On the tail of a fishing reel's spool shaft, one piece has to drive the line guide's gear train and sound the bite alarm.

Distances run along the shaft from its shoulder.
- Shaft: knurled seat, 6.04 mm across the knurl. The next ball bearing starts at 7.1 mm; its outer ring stands still.
- Idler: 52 teeth, module 0.8, 20 degrees, profile shift -0.3, axis 26.4 mm away, face from 3.3 to 5.8 mm. The guide needs 14 teeth here.
- Alarm pawl: 1.5 mm thick, from 0.6 to 2.1 mm. Its 0.9 mm wide tip points at the shaft and stands 8.7 mm from the axis when on and 12.7 mm when off. It swings either way and must sound alike in both directions.
- Torque is small, but the pawl strikes every tooth whenever line runs out with the alarm on.
- Damp, salty air.
- 40,000 a year.

Both sets of teeth turn together, so I make them as one sintered stainless part. Pressing gives the teeth without cutting, and the steel stands the pawl's blows and the damp.

The larger profile lies at one end and the smaller on top of it, so the press needs only one direction and two levels. The click wheel is 2.5 mm thick with 16 teeth, 10 mm in tip radius and 2 mm deep. The pawl reaches 1.3 mm into them when on and clears them by 2.7 mm when off. Their flanks are symmetrical, so both directions click alike.

The gear has 14 teeth with a shift of +0.3, which balances the idler's -0.3 and keeps the 26.4 mm centre distance. It also leaves 1.8 mm of metal between tooth root and bore. The gear runs from 2.5 to 6.6 mm, covers the idler's whole face and stops 0.5 mm short of the bearing. The 6 mm bore is finished after sintering, for a press fit on the knurl.

The part in CadQuery (millimetres):

```python
"""Spool gear."""

from math import acos, cos, degrees, pi, radians, sin, tan
import cadquery as cq


def polar(radius, angle):
    return radius * cos(radians(angle)), radius * sin(radians(angle))


CASE_TILT = -3.5
MODULE, BACKLASH, SHIFT = 0.8, 0.08, 0.3
SPOOL_TEETH = 14
SPOOL_GEAR_BORE = 6
CLICK_Z = 35.2
TAIL_BEARING_Z = 42.3
CLICK_R, CLICK_DEPTH, CLICK_TEETH, CLICK_W = 10, 2, 16, 2.5


def gear(teeth, z0, z1, shift=0.0):
    """Involute teeth of 20 degrees, the first on +X."""
    pressure, pitch = radians(20), MODULE * teeth / 2
    base, tip, root = pitch * cos(pressure), pitch + MODULE * (1 + shift), pitch - MODULE * (1.25 - shift)

    def half(radius):
        angle = acos(min(base / radius, 1))
        return degrees((pi / 2 + 2 * shift * tan(pressure) - BACKLASH / MODULE) / teeth + tan(pressure) - pressure - tan(angle) + angle)

    middle = (base + tip) / 2
    profile = cq.Workplane("XY").workplane(offset=z0).moveTo(*polar(root, -half(root)))
    for k in range(teeth):
        a = 360 * k / teeth
        profile = (
            profile.lineTo(*polar(base, a - half(base)))
            .threePointArc(polar(middle, a - half(middle)), polar(tip, a - half(tip)))
            .threePointArc(polar(tip, a), polar(tip, a + half(tip)))
            .threePointArc(polar(middle, a + half(middle)), polar(base, a + half(base)))
            .lineTo(*polar(root, a + half(root)))
            .threePointArc(polar(root, a + 180 / teeth), polar(root, a + 360 / teeth - half(root)))
        )
    return profile.close().extrude(z1 - z0)


pitch, root, turn = 360 / CLICK_TEETH, CLICK_R - CLICK_DEPTH, CASE_TILT + 180 / SPOOL_TEETH
corners = [(root, 0.18), (CLICK_R, 0.43), (CLICK_R, 0.57), (root, 0.82)]

result = (
    cq.Workplane("XY")
    .polyline([polar(r, turn + (k + share) * pitch) for k in range(CLICK_TEETH) for r, share in corners])
    .close()
    .extrude(CLICK_W)
    .union(gear(SPOOL_TEETH, CLICK_W, TAIL_BEARING_Z - CLICK_Z - 0.5, SHIFT))
    .faces(">Z")
    .workplane(origin=(0, 0, 0))
    .hole(SPOOL_GEAR_BORE)
)
```
